When a loading bin is set on a kitchen robot, this tray must guide its foot into place and hold it sideways while the bin tips through 135 degrees; a separate catch keeps the bin from falling out. The bin measures 139 x 191 at its floor with 16 corners, widens upward at 6 degrees a side, stands on runners 3 high and weighs up to 5 kg full. Below, a flat steel carrier has four M4 threads on 70 x 80 about the tray's middle. Raw food juice and wash water run down into it, staff wipe it several times a day, and production is 300 a year.

The side load is only about 50 N, and 300 a year doesn't pay for an injection mould. A shallow tub, thermoformed from PP over a male tool, is enough. The tool then shapes the inside, which is the surface that has to fit the bin.

The tray is 148 x 200 at its foot, 40 high, with a 2.5 wall and 3.5 degrees of draft to leave the tool. That is less than the bin's 6, and the difference does the guiding. The bin enters with 4.4 of room a side. Seated, it has 2.3 at its floor and 0.8 at the tray's rim. Formed PP of this size varies by about 0.5 a side, so the bin still drops in easily when the tray comes out small. A foot of 147 x 199 would leave only 0.3 at the rim, and a tray 0.5 too small would then pinch the bin there and hold it almost 2 mm above its seat.

Holes are drilled after forming. Four of 4.5 take M4 button-head screws, whose 2.2 high heads stay under the 3 mm runners. An 8 mm hole in the middle is the drain for juice and wash water. The flat carrier lies right under it, so the carrier needs a matching hole before it can work.

CAD program (build123d, mm):

```python
"""Bin tray."""

import math
from build123d import *

CLEAR = {3: 3.4, 4: 4.5, 5: 5.5, 6: 6.6, 8: 9}
CUT = Mode.SUBTRACT


def corners_of(a, b, z=0):
    return [Pos(i * a / 2, j * b / 2, z) for i in (-1, 1) for j in (-1, 1)]


HERE = Location()


def outline(corners):
    """A sketch through corners (x, y) or (x, y, radius)."""
    with BuildSketch() as sketch:
        Polygon(*[c[:2] for c in corners], align=None)
        for c in corners:
            if len(c) > 2 and c[2]:
                fillet(sketch.vertices().sort_by_distance((c[0], c[1], 0))[0], c[2])
    return sketch.sketch


def rect(x0, x1, y0, y1, r=0):
    return [(x0, y0, r), (x1, y0, r), (x1, y1, r), (x0, y1, r)]


def centred(a, b, r=0):
    return rect(-a / 2, a / 2, -b / 2, b / 2, r)


def at_z(z):
    return Plane.XY.offset(z)


def boss(d, z0, z1, places=(HERE,), mode=Mode.ADD):
    with Locations(*[place * Pos(0, 0, (z0 + z1) / 2) for place in places]):
        Cylinder(d / 2, abs(z1 - z0), mode=mode)


def holes(places, d, depth=8):
    """Plain holes under the heads of screws at these places."""
    boss(d, -depth, 1, places, CUT)


def grown(size, by):
    return (size[0] + 2 * by, size[1] + 2 * by, size[2] + by)


def tapered(size, z0, z1, draft, mode=Mode.ADD, floor=0, roof=0):
    """A rounded box (width, length, corner radius at z0) that widens upward by draft; floor and roof are the radii of its edges there."""
    with BuildPart() as shape:
        loft([at_z(z0) * outline(centred(*size)), at_z(z1) * outline(centred(*grown(size, (z1 - z0) * math.tan(math.radians(draft)))))], ruled=True)
        for radius, end in ((floor, 0), (roof, -1)):
            if radius:
                fillet(shape.faces().sort_by(Axis.Z)[end].edges(), radius)
    add(shape.part, mode=mode)


def tub(size, height, wall, draft, radius=0):
    tapered(size, 0, height, draft, floor=radius and radius + wall)
    tapered(grown(size, wall * (math.tan(math.radians(draft)) - 1)), wall, height + 1, draft, CUT, floor=radius)


TRAY_SIZE = (148, 200, 14)  # leaves the seated bin 0.8 a side at the rim; formed PP varies by 0.5
TRAY_HEIGHT = 40
TRAY_DRAFT = 3.5
BIN_WALL = 2.5
BIN_TRAY_SCREWS = corners_of(70, 80, BIN_WALL)
holed = True

with BuildPart() as part:
    tub(TRAY_SIZE, TRAY_HEIGHT, BIN_WALL, TRAY_DRAFT, 1.5)
    if holed:
        holes(BIN_TRAY_SCREWS, CLEAR[4])
        holes([Pos(0, 0, BIN_WALL)], 8)  # drain

result = part.part
```
